- Gives a rubber lip seal something to run on, where a robot's wrist turns in its fork, and keeps grease in the gear room.
- It is clamped between the wrist body, an aluminium casting with its face at y = 50 mm from the mid-plane, and a bearing's inner ring at y = 63.
- Twelve M4 screws on a 35 mm circle pass through to the wrist body, each pulled to about 4 kN. They carry the joint's working torque by friction.
- A 24.99 mm steel spigot runs through the middle and centres it.
- Seal: 45 × 58 × 7 mm, already in the fork from y = 54 to 61, with its lip near 58. The ring is pushed in from the bearing's side.
- Turns ±140° at up to 400°/s.
- 1,500 needed each year.

The ring does two jobs: running surface for the seal and spacer under 48 kN of clamping. C45 steel suits both once it is hardened, and the shape is turned.

It is 13 mm long, to fill the space between casting and bearing, and 45 mm outside for the seal. The bore is 25.03 mm, so it slides over the spigot and runs true to about 0.02 mm. The seal track is ground. Plain C45, at about 200 HB, is too soft for it: the lip, with any grit it catches, would wear a groove. So the ring is hardened and tempered to 45–50 HRC after drilling. Its bore, ends, cone and track are turned with 0.15 mm left on each surface, and ground to size after that. The holes stay as the quench leaves them: they are 0.5 mm wider than their screws.

The end at y = 50 meets the lip first. A cone 1.75 mm deep and 3.5 mm long opens the lip there instead of folding it back. It ends at 53.5, well short of where the lip runs.

Twelve 4.5 mm holes leave about 2.75 mm of wall on either side. The cone thins the outer wall to 1 mm at that end face, which keeps about 630 mm². The pressure on the aluminium is then 48,000 / 630 = 76 MPa, which a heat-treated casting bears.

The part in CadQuery (millimetres):

```python
"""J5 seal ring, drawn along z: z here is y in the brief, from the same mid-plane."""

import cadquery as cq

LEAD_IN = 0.5
SLIP = 0.03
SEAL_CONE = (1.75, 3.5)  # ISO 6194 lead-in, which opens a seal's lip: a side, long
CLEARANCE = {3: 3.4, 4: 4.5, 5: 5.5, 6: 6.6, 8: 9, 10: 11, 16: 18}

GEAR_FLOOR = 75
J5_BEARING_BORE, J5_BEARING_WIDTH = 25, 12
J5_SEAL_BORE = 45
J5_BEARING_AT, WRIST_SIDE = GEAR_FLOOR - J5_BEARING_WIDTH, 50

# C45, hardened and tempered to 45-50 HRC after drilling; bore, ends, cone and track are then ground to these sizes
side, long = SEAL_CONE
r_out = J5_SEAL_BORE / 2
r_in = (J5_BEARING_BORE + SLIP) / 2

result = (
    cq.Workplane("XZ")
    .polyline([
        (r_out - side, WRIST_SIDE),
        (r_out, WRIST_SIDE + long),
        (r_out, J5_BEARING_AT - LEAD_IN),
        (r_out - LEAD_IN, J5_BEARING_AT),
        (r_in + LEAD_IN, J5_BEARING_AT),
        (r_in, J5_BEARING_AT - LEAD_IN),
        (r_in, WRIST_SIDE + LEAD_IN),
        (r_in + LEAD_IN, WRIST_SIDE),
    ])
    .close()
    .revolve(360, (0, 0), (0, 1))
    # output wheel screws
    .faces(">Z")
    .workplane(origin=(0, 0, J5_BEARING_AT))
    .polarArray(35 / 2, 15, 360, 12)
    .hole(CLEARANCE[4])
)
```
